Background: a spring balancer has a service opening at its rear, where a fitter gets at the rod's nut. The opening needs a removable lid that lets the housing breathe.
- Datum: the rear face of the plate around the opening. Depths are measured backward from it.
- Opening 120 mm across. Four M6 threads on a 170 mm circle at 45°.
- In service the nut, 42 mm over its corners, comes 3.8 mm behind the face, and the 24 mm rod end 6.3 mm.
- The lid is taken off before the balancer leaves the robot, since they then come out to 9.5 mm and 12 mm.
- The rod moves about 0.4 litres of air in and out at each full stroke.
- No spring force reaches the lid.
- Dusty hall, where people can touch it. 40 a year.

A flat lid would touch the nut, which stands 3.8 mm out in service. So the cap is dished: a recess 116 mm across and 8 mm deep clears the nut by 4.2 mm and the rod's end by 1.7 mm.

Off the robot both would need more, but the cap is off by then, so a deeper dish isn't necessary. The vent on the axis is 8 mm across. One of 25 mm would give the moving air ample room, but it would also let in a finger, which the nut could crush against the cap's floor, since only 4.2 mm stay between them. Behind a round hole of 8 mm ISO 13857 asks for 5 mm to the moving part, and the rod's end stays 11.7 mm from the cap's outer face. Even if a stroke takes only half a second, its 0.4 litres pass 8 mm at 16 m/s, which costs less than 1 kPa.

The flange is 196 mm across and 6 mm thick, with four 6.6 mm holes. The dome behind it tapers from 144 to 110 mm, which leaves the screw heads 8 mm. At 40 a year this round shape is turned from S235 and drilled, with no press tool. Outer corners are chamfered 1 mm for hands, and it is painted.

CAD program (CadQuery, mm):

```python
"""Balancer cap."""

import math
import cadquery as cq

CLEAR = {3: 3.4, 4: 4.5, 5: 5.5, 6: 6.6, 8: 9, 10: 11, 12: 13.5, 16: 17.5, 20: 22, 24: 26}
CAP_PCD = 170
EDGE = 1

slant = math.hypot(72 - 55, 18 - 6)

profile = [
    (0, -18),
    (55 - EDGE, -18),
    (55 + EDGE * (72 - 55) / slant, -18 + EDGE * (18 - 6) / slant),
    (72, -6),
    (98 - EDGE, -6),
    (98, -6 + EDGE),
    (98, -EDGE),
    (98 - EDGE, 0),
    (58 + EDGE, 0),
    (58, -EDGE),
    (58, -8),
    (0, -8),
]

result = (
    cq.Workplane("XZ")
    .polyline(profile)
    .close()
    .revolve(360, (0, 0), (0, 1))
    .copyWorkplane(cq.Workplane("XY"))
    .polarArray(CAP_PCD / 2, 45, 360, 4)
    .hole(CLEAR[6])
    .pushPoints([(0, 0)])
    .hole(8)  # vent, too narrow for a finger to reach the rod
)
```
